A junction box on a robot's foot has a service opening in each of its two slanted sides, one side the mirror image of the other, and each needs a removable lid that presses a 1 mm rubber gasket to 0.8 mm. From the lower front corner of the side, the face is 157 mm high and 177 mm long at the bottom, narrowing to 137 mm at the top. Four M5 threads, 10 mm deep, lie at (17, 11), (156, 11), (123, 146) and (17, 146) mm. The hall is oily and dusty, the lid must be earthed through its screws, and 800 are needed a year.

Two mirrored openings can share one lid if it has no front or back: flat, with no bend and no countersinks, so it simply turns over. Laser-cut DC01 does that with no tooling.

The outline follows the box's side about 2 mm inside its edges, with 8 mm corners. Four plain 5.5 mm holes match the threads.

Stiffness decides the thickness. The screws stand up to 139 mm apart, and between them only the sheet presses on the gasket. At 3.04 mm it bends about a quarter as much as 1.9 mm sheet would. An M5 × 12 screw then still has 8 mm of thread in the box.

The lid is painted against the oil and left bare under the screw heads, which earth it. As either face may lie outside, both are masked in a 10 mm circle round each hole, for the 9.5 mm heads of M5 button screws; the gasket covers the bare rings on the inside.

The model, in CadQuery:

```python
"""Box lid."""

import cadquery as cq

CLEAR = {3: 3.4, 4: 4.5, 5: 5.5, 6: 6.6, 8: 9, 10: 11, 12: 13.5, 16: 17.5, 20: 22}

LID_OUTLINE = [(2, 2), (174, 2), (135, 155), (2, 155)]
LID_SCREWS = [(17, 11), (156, 11), (123, 146), (17, 146)]
PLATE_THICK = 3.04

result = (
    cq.Workplane("XY")
    .polyline(LID_OUTLINE)
    .close()
    .extrude(PLATE_THICK)
    .edges("|Z")
    .fillet(8)
    .pushPoints(LID_SCREWS)
    .circle(CLEAR[5] / 2)
    .cutThruAll()
)
```
